Wearers of a prosthetic hand want to take off the middle finger's nail, paint it or swap it, all without tools. It must not slide off under a nail brush.
- The fingertip has a flat-floored pocket, 13.9 × 11.4 mm with 5 mm corner radii, 2.4 mm below the skin at its middle.
- In that floor is a hole 5.1 mm wide and 3 mm deep, 1.3 mm from the pocket's middle toward the tip. A 5 × 2 mm disc magnet is bonded at its bottom; a second one is to hand for the nail.
- The skin over the pocket is domed and comes from a scan of the wearer. The nail should follow it and stand out by no more than 0.5 mm.
- Water, soap and nail varnish.
- 150 a year, each a little different.

A surface that changes with each wearer and has to shine like a nail points to resin printing, followed by polishing. Powder-printed nylon would stay grainy.

The outline is 13.5 × 11 mm, which leaves 0.2 mm all round in the pocket. The underside is flat and rests on the pocket's floor. The top copies the finger's own skin, raised by 0.35 mm, so the nail is about 2.75 mm thick in the middle and thins toward its edges.

The second magnet is bonded in a round recess only 1 mm deep. It stands out by the other half and drops into the fingertip's hole, where it meets its partner. The magnets hold the nail down, and the protruding millimetre works as a dowel against a brush pushing sideways. More than 1 mm of resin remains over the magnet.

The model, in build123d:

```python
"""Middle nail."""

import functools
import math
from bisect import bisect
from build123d import *

WRIST_Z = 155
FINGERS = ["Index", "Middle", "Ring", "Little"]
DIGITS = [*FINGERS, "Thumb"]
THUMB_ROOT, THUMB_RISE = (-69.5, 0, 207.5), 42  # the thumb's rows run from its end joint, rising outward
TIP_DOME = 6  # length over which a fingertip closes
ROWS = {
    "Palm": [(WRIST_Z, -30, 30, -30, 30, 2, 2), (164, -32.5, 30, -29, 30, 2.1, 2.4), (174, -38, 31.5, -27, 29.5, 2.3, 3), (187, -43, 34.5, -24, 28, 2.5, 3.4),
             (200, -46, 37.5, -21, 26, 2.7, 3.3), (214, -48, 38, -17, 24.5, 2.9, 3), (226, -46.5, 38.5, -12.5, 24, 2.9, 2.9), (237, -43, 36, -6.5, 21.5, 2.8, 2.8),
             (246, -40, 33, -1, 17.5, 2.6, 2.6), (253, -37, 32, 2, 13.5, 2.4, 2.4), (259, -36, 32, 4, 11, 2.4, 2.4), (266, -36, 32, 5.5, 11, 2.4, 2.4)],  # last: fullness of the heel
    "Index": [(196, -26, -14, -4, 10, 2), (212, -39, -19, -9, 14, 2.1), (228, -45, -23, -9, 16, 2.2), (242, -45.8, -25.5, -5.5, 16, 2.3), (253, -45.7, -26.6, -3.5, 14, 2.3),
              (265, -45.7, -27.3, -3, 14, 2.3), (278, -46.2, -28, -2.5, 13.5, 2.3), (291, -46, -29.2, -1, 13.5, 2.3), (302, -45.8, -29.3, 0, 13.3, 2.3),
              (311, -45.6, -29.6, 2, 14.5, 2.3), (317, -45, -30.3, 3.5, 15, 2.2), (326, -43.5, -32, 5.5, 14, 2.1)],
    "Middle": [(196, -10, 2, -4, 8, 2), (212, -16, 0, -11, 10, 2.1), (228, -20, 0, -11.5, 15, 2.2), (242, -20.5, -1, -7.5, 15.5, 2.3), (253, -20, -2.2, -4, 14, 2.3),
               (264, -20, -2.9, -3, 14.5, 2.3), (275, -21.3, -3.9, -2, 15.5, 2.3), (287, -23.2, -5, 0, 16.3, 2.3), (302, -23.2, -6.3, 4, 19, 2.3),
               (313, -23.2, -6.8, 7.5, 21.5, 2.3), (323, -23.6, -7, 13, 27, 2.3), (329, -23, -8, 16, 29, 2.2), (338, -21.5, -9.5, 19.5, 29, 2.1)],
    "Ring": [(196, 4, 14, -4, 8, 2), (212, 3, 17, -9, 10, 2.1), (228, 1, 19, -9, 16, 2.2), (242, 1, 18.6, -6, 16, 2.3), (253, 1.8, 18.3, -3, 14.5, 2.3),
             (263, 2.4, 18.3, 0, 17, 2.3), (275, 2.6, 19.5, 4, 20.3, 2.3), (285, 3.9, 19.8, 8, 24, 2.3), (297, 5.2, 20, 13.5, 28.5, 2.3),
             (307, 6.2, 21, 18.5, 33.5, 2.3), (315, 7.2, 20.4, 24.5, 39, 2.2), (325, 7.5, 18.5, 31.5, 42, 2.1)],
    "Little": [(196, 16, 26, 0, 12, 2), (220, 21, 37, 1, 22, 2.1), (233, 23.5, 39.5, 6.5, 25, 2.3), (243, 24.5, 40, 10.5, 25.5, 2.3), (252, 25.4, 40.4, 13.5, 28, 2.3),
               (261, 26.1, 40.3, 16, 29.5, 2.3), (270, 26.7, 40.2, 17.5, 30, 2.3), (278, 27, 40.3, 18.3, 30, 2.3), (287, 27.3, 40, 19.5, 30.5, 2.2), (297, 29, 38, 21, 29, 2.1)],
    "Thumb": [(-66, -4, 12, -8, 12, 2), (-58, -8.5, 19, -7, 21, 2), (-47, -9.8, 22, 1, 30, 2), (-34, -10.7, 21, 9.5, 34, 2.1), (-21, -11.6, 17, 14, 35, 2.2),
              (-11, -10.3, 12.3, 15.5, 35, 2.2), (-3, -8.3, 9.6, 16.5, 35, 2.1), (4, -8.2, 9.6, 17, 35.5, 2), (13, -9.3, 10.7, 17, 36.5, 2), (23, -7.3, 11.8, 18, 36.5, 2),
              (33, -5, 10.7, 20.5, 35.5, 2), (46, -6.5, 6.5, 22.5, 34.5, 2)],
    # z, how far the thumb's and the little finger's edge curl to the palm side, how steeply the sections rise over the thumb
    "Arch": [(WRIST_Z, 0, 0, 0), (162, 3, 0, 0.02), (175, 13, 0.5, 0.15), (190, 18, 2, 0.45), (205, 16, 4.5, 0.6), (220, 9, 8, 0.5), (235, 3, 13, 0.3),
             (246, 0, 15, 0.1), (256, 0, 16, 0), (266, 0, 18, 0)]}
NAILS = {"Index": (11, 10.5, 5.2), "Middle": (13.5, 11, 6.2), "Ring": (12, 10, 5), "Little": (10, 9, 5), "Thumb": (15, 13, 7.2)}
NAIL_SEAT, NAIL_PROUD = {**dict.fromkeys(FINGERS, 2.4), "Thumb": 3.6}, 0.35
MAGNET_D, MAGNET_T, MAGNET_AT, MAGNET_DOWEL = 5, 2, 1.3, 1  # the nail's magnet stands into the fingertip, so that a brush can't slide it off
THUMB_NAIL_ROLL = 36
KNUCKLE_Z = 252
SHORT_PIN = 12
MEDIUM_PIN = 14
LONG_PIN = 16
KNUCKLE_WAY = ((9.5, 6.6), 8.4)
LITTLE_WAY = ((6.3, 5), 6.6)
MIDDLE_WAY = ((5, 3.6), 3.3)
DEEP_WAY = ((10.1, 5.9), 9)
END_WAY = ((9.2, -1.2), 1.3)
FINGER_HINGES = {"Index": [(KNUCKLE_Z, 11, KNUCKLE_WAY, LONG_PIN), (280, 8.8, MIDDLE_WAY, LONG_PIN), (303, 7.2, END_WAY, MEDIUM_PIN)],
                 "Middle": [(KNUCKLE_Z, 11.8, DEEP_WAY, LONG_PIN), (288, 9, MIDDLE_WAY, LONG_PIN), (314, 7.2, END_WAY, MEDIUM_PIN)],
                 "Ring": [(KNUCKLE_Z, 10.8, KNUCKLE_WAY, LONG_PIN), (277.5, 8.6, MIDDLE_WAY, LONG_PIN), (306.5, 7.1, END_WAY, MEDIUM_PIN)],
                 "Little": [(244, 8.4, LITTLE_WAY, MEDIUM_PIN), (261, 7.4, MIDDLE_WAY, MEDIUM_PIN), (277.5, 6.5, END_WAY, SHORT_PIN)]}
UP = (Align.CENTER, Align.CENTER, Align.MIN)


def between(rows, at):
    """The row at any station, on curves that pass through the given rows and never overshoot them."""
    at = min(max(at, rows[0][0]), rows[-1][0])
    k = min(bisect([r[0] for r in rows], at), len(rows) - 1) - 1
    rate = lambda i: [(b - a) / (rows[i + 1][0] - rows[i][0]) for a, b in zip(rows[i], rows[i + 1])]
    slope = lambda i: [2 * p * q / (p + q) if p * q > 0 else 0 for p, q in zip(rate(max(i - 1, 0)), rate(min(i, len(rows) - 2)))]
    h = rows[k + 1][0] - rows[k][0]
    t = (at - rows[k][0]) / h
    return [(1 + 2 * t) * (1 - t) ** 2 * a + t * (1 - t) ** 2 * h * p + t * t * (3 - 2 * t) * b + t * t * (t - 1) * h * q
            for a, b, p, q in zip(rows[k], rows[k + 1], slope(k), slope(k + 1))]


def skinned(sections, tolerance):
    return Face.make_surface_from_array_of_points([row + row[:1] for row in sections], tol=tolerance, min_deg=3, max_deg=3)


def faired(sections, tolerance):
    """A smooth solid through closed sections, with flat ends."""
    side = skinned(sections, tolerance)
    return Solid(Shell([side, *(Face(Wire([edge])) for edge in side.edges() if edge.is_closed)])).fix()


def digit_point(name, station, turn=None):
    """A point on a digit's skin, turn degrees round from the palm side; without a turn, on its centre line."""
    _, p0, p1, q0, q1, n = between(ROWS[name], station)
    p, q = (p0 + p1) / 2, (q0 + q1) / 2
    if turn is not None:
        a, b = math.sin(math.radians(turn)), math.cos(math.radians(turn))
        dome = math.sqrt(1 - max((station - ROWS[name][-1][0]) / TIP_DOME + 1, 0) ** 2)
        reach = dome / 2 / (abs(a) ** n + abs(b) ** n) ** (1 / n)
        p, q = p + (p1 - p0) * a * reach, q + (q1 - q0) * b * reach
    if name == "Thumb":
        return Vector(THUMB_ROOT) + Vector(p, q, station).rotate(Axis.Y, THUMB_RISE - 90)
    return Vector(p, q, station)


@functools.cache
def digit_skin(name):
    """A finger or the thumb, from behind its first hinge to its domed tip."""
    start, end = -44 if name == "Thumb" else FINGER_HINGES[name][0][0] - 16, ROWS[name][-1][0] - TIP_DOME
    count = round((end - start) / 2)
    stations = [start + (end - start) * k / count for k in range(count)] + [end + TIP_DOME * math.sin(math.radians(a)) for a in (0, 16, 31, 45, 57, 68, 77, 85)]
    return faired([[digit_point(name, s, 15 * k) for k in range(24)] for s in stations], 0.03)


def seat_frame(name, back, half, turn, depth):
    """A flat seat under a digit's skin, square to it, so far back from the tip; z points out and x to the tip."""
    station = ROWS[name][-1][0] - back
    along = (digit_point(name, station + half, turn) - digit_point(name, station - half, turn)).normalized()
    out = (digit_point(name, station, turn + 5) - digit_point(name, station, turn - 5)).cross(along).normalized() * -1
    return Plane(digit_point(name, station, turn) - out * depth, x_dir=along, z_dir=out)


NAIL_FRAMES = {name: seat_frame(name, NAILS[name][2], NAILS[name][2] - 1, 180 + THUMB_NAIL_ROLL * (name == "Thumb"), NAIL_SEAT[name]) for name in DIGITS}


def nail_outline(name, play=0.0):
    length, width, _ = NAILS[name]
    with BuildSketch() as outline:
        RectangleRounded(length + 2 * play, width + 2 * play, (0.48 if name == "Thumb" else 0.44) * width + play)
    return outline.sketch


name = "Middle"

with BuildPart() as nail:
    add(Pos(0, 0, NAIL_PROUD) * NAIL_FRAMES[name].location.inverse() * digit_skin(name))
    extrude(nail_outline(name), amount=6, mode=Mode.INTERSECT)
    with Locations((MAGNET_AT, 0, 0)):
        Cylinder(MAGNET_D / 2 + 0.05, MAGNET_T - MAGNET_DOWEL, align=UP, mode=Mode.SUBTRACT)

result = nail.part
```
